The outer shell of a robot mower floats on four posts, so that a collision shifts it. Each post, 8 mm thick, stands in a block that slides in a pocket of the chassis; design the block. From the pocket's floor, a fixed plate lies 13 mm up, with an opening 13.6 mm wide and 34 long. The shell's 15 mm round boss comes to rest on the block 16 mm up. The pocket is 20.6 mm wide on one side of the mower and 21.6 on the other, and the same block must serve both. Each pocket is 29 mm long, and its ends stop the block. The post runs on down through a slot in the floor, 24.4 mm long and 9 wide in the narrower pocket, 10 in the other; its head hangs below. A spring of 12 mm diameter presses on each end, its axis 6.1 mm up; the outer seats of the two springs are 66 mm apart.

The block slides 10 mm one way and 5 the other with up to 51 N from the post, and carries 100 N downward. The post also slides up by 6 mm, and leans 2 degrees when one end of the shell is lifted. Rain and dust reach it. Yearly need: 32,000.

It slides on plastic and on steel without grease, so acetal is the natural choice, injection moulded.

The body is 14 x 20 mm and 12.6 high, which leaves 0.4 mm under the plate and 0.6 mm of side play in the narrower pocket. At 14 mm long it leaves 26 mm for each spring. A neck 12 mm wide passes the plate's opening and ends at 16, where the shell's boss rests on about 90 mm². At 100 N that is 1.1 MPa.

The bore is waisted: 8.2 mm at a height of 7, and 8.8 at both ends. The post is guided closely, yet can lean by about 2 degrees. The waist lies only 0.9 mm above the springs' axis, so a bump hardly tips the block. The bore's two core pins meet there.

Two slots from below keep the thick sides from sinking.

The model, in build123d:

```python
"""Centring block."""

from build123d import *

WALL = 3
THIN = 2.5
DRAFT, FINE_DRAFT = 1, 0.5
RIM_Z = 141
LIFT = 6
BLOCK = (14, 20, 12.6)
BLOCK_NECK = 12
BLOCK_BORE = 8.2
POST_L = 25
POST_Z = RIM_Z - LIFT + POST_L  # the shell rests on the necks of the blocks


def both(points):
    """The points and their twins across the centre line."""
    return [(p[0], side * p[1], *p[2:]) for p in points for side in (1, -1)]


def shape(corners, grow=0):
    """A sketch through corners (x, y) or (x, y, radius), offset by grow."""
    if sum(a[0] * b[1] - b[0] * a[1] for a, b in zip(corners, [*corners[1:], corners[0]])) < 0:
        corners = corners[::-1]
    with BuildSketch(mode=Mode.PRIVATE) as sketch:
        Polygon(*[c[:2] for c in corners], align=None)
        for c in corners:
            if len(c) > 2:
                fillet(sketch.vertices().sort_by_distance((c[0], c[1], 0))[0], c[2])
        if grow:
            offset(amount=grow, kind=Kind.INTERSECTION)
    return sketch.face()


def oblong(length, width, radius=0, at=(0, 0)):
    corner = (radius,) if radius else ()
    return shape([(at[0] + a * length / 2, at[1] + b * width / 2, *corner) for a, b in ((-1, -1), (1, -1), (1, 1), (-1, 1))])


def drawn(face, z0, z1, draft=DRAFT):
    """The sketch extruded from z0 to z1, narrowing toward z1 by the draft."""
    way = Vector(0, 0, abs(z1 - z0))
    solid = Solid.extrude_taper(face, way, draft) if draft else Solid.extrude(face, way)
    return Pos(0, 0, z0) * (solid if z1 > z0 else solid.mirror(Plane.XY))


def pad(faces, z0, z1, draft=DRAFT, mode=Mode.ADD):
    add([drawn(f, z0, z1, draft) for f in (faces if isinstance(faces, list) else [faces])], mode=mode)


def pocket(faces, z0, z1, draft=DRAFT):
    pad(faces, z0, z1, draft, Mode.SUBTRACT)


def turned(profile, mode=Mode.ADD):
    """Revolves a profile of (radius, z) about z."""
    revolve(Plane.XZ * shape(profile), Axis.Z, mode=mode)


POCKET_FLOOR = RIM_Z + WALL
NECK_TOP, BLOCK_WAIST = POST_Z - POCKET_FLOOR, 7

with BuildPart() as block:
    pad(oblong(*BLOCK[:2], 1), 0, BLOCK[2], FINE_DRAFT)
    pad(oblong(BLOCK[0] - 0.6, BLOCK_NECK, 2), BLOCK[2], NECK_TOP, FINE_DRAFT)
    pocket([oblong(BLOCK[0] - 5, 2, 0.8, p) for p in both([(0, BLOCK[1] / 2 - 2.9)])], 0, BLOCK[2] - THIN, FINE_DRAFT)
    mouth = BLOCK_BORE / 2 + 0.3  # a waisted bore lets the post lean 2 degrees when one end of the shell is lifted
    turned([(0, 0), (mouth + 0.4, 0), (mouth, 0.4), (BLOCK_BORE / 2, BLOCK_WAIST), (mouth, NECK_TOP), (0, NECK_TOP)], Mode.SUBTRACT)

result = block.part
```
